Each front wheel of our outdoor wagon runs on a short fixed axle that plugs into the end of an aluminium beam.

Measured outward from the beam's end face:
- the beam has a 25 mm bore, 68 mm deep, with a 6 mm cross-hole 50 mm inside the face;
- the wheel's hub runs from 42 to 118 mm, with a ball bearing of 20 mm bore and 12 mm width at each end;
- the wheel's middle is at 80 mm.

When the other wheel hangs in the air, this one carries 1,320 N. Users take the wheel off in the field without tools, after months of slush and road salt. Nothing should reach further out than 140 mm. We fit 400 a year.

Salt and bare seats for bearings call for stainless. I make the axle of 316. 303 turns faster and is about as strong, but its sulphur lets road salt pit it, and a pitted journal can seize in the bearings. The shank is 24.8 mm, which slides into the 25 mm bore, and a 6 mm cross-hole takes a spring pin through the beam.

At the beam's face the moment is 1,320 N x 80 mm = 106 N m. I drill the shank out to 16 mm to save weight. Its section modulus is still 1,238 mm³, so the stress is 85 MPa. The hollow ends 19 mm before the shoulder. There the solid 20 mm journal takes over, with 50 N m and 64 MPa.

The shoulder at 42 mm locates the inner bearing. The journal is 0.04 mm under 20, so the wheel slides off by hand. Beyond the hub, a 4.2 mm cross-hole takes an R-clip behind a washer, and the axle ends at 132 mm.

CAD program (CadQuery, mm):

```python
"""Stub axle, in stainless steel 316. z runs outward from the middle of the wagon; the beam's end face is at z = 260."""

import cadquery as cq

SLIP = 0.04
EDGE = 0.5
SPRING_PIN_D = 6
WHEEL_X = 340
STUB_FROM = 195
STUB_PIN_X = 210
STUB_D = 24.8
STUB_HOLLOW_D, STUB_HOLLOW = 16, 88  # drilled out from the inner end
STUB_TO, LINCH_D, LINCH_HOLE, WHEEL_WASHER_T = 392, 4, 4.2, 2
WHEEL_HUB_L = 76
LINCH_X = WHEEL_X + WHEEL_HUB_L / 2 + WHEEL_WASHER_T + 0.4 + LINCH_D / 2
SHAFT_D = 20

stub_r = STUB_D / 2
shaft_r = (SHAFT_D - SLIP) / 2
shoulder = WHEEL_X - WHEEL_HUB_L / 2

# The (r, z) outline of the shaft, with every standing edge chamfered.
STUB_AXLE = [
    (0, STUB_FROM),
    (stub_r - EDGE, STUB_FROM),
    (stub_r, STUB_FROM + EDGE),
    (stub_r, shoulder - EDGE),
    (stub_r - EDGE, shoulder),
    (shaft_r, shoulder),
    (shaft_r, STUB_TO - EDGE),
    (shaft_r - EDGE, STUB_TO),
    (0, STUB_TO),
]

hollow = cq.Workplane("XY", origin=(0, 0, STUB_FROM)).circle(STUB_HOLLOW_D / 2).extrude(STUB_HOLLOW)
spring_pin_hole = cq.Workplane("YZ", origin=(0, 0, STUB_PIN_X)).circle(SPRING_PIN_D / 2).extrude(STUB_D / 2, both=True)
linch_hole = cq.Workplane("YZ", origin=(0, 0, LINCH_X)).circle(LINCH_HOLE / 2).extrude(SHAFT_D / 2, both=True)

stub = (
    cq.Workplane("XZ")
    .polyline(STUB_AXLE)
    .close()
    .revolve(360, (0, 0, 0), (0, 1, 0))
    .cut(hollow)
    .cut(spring_pin_hole)
    .cut(linch_hole)
)

result = stub
```
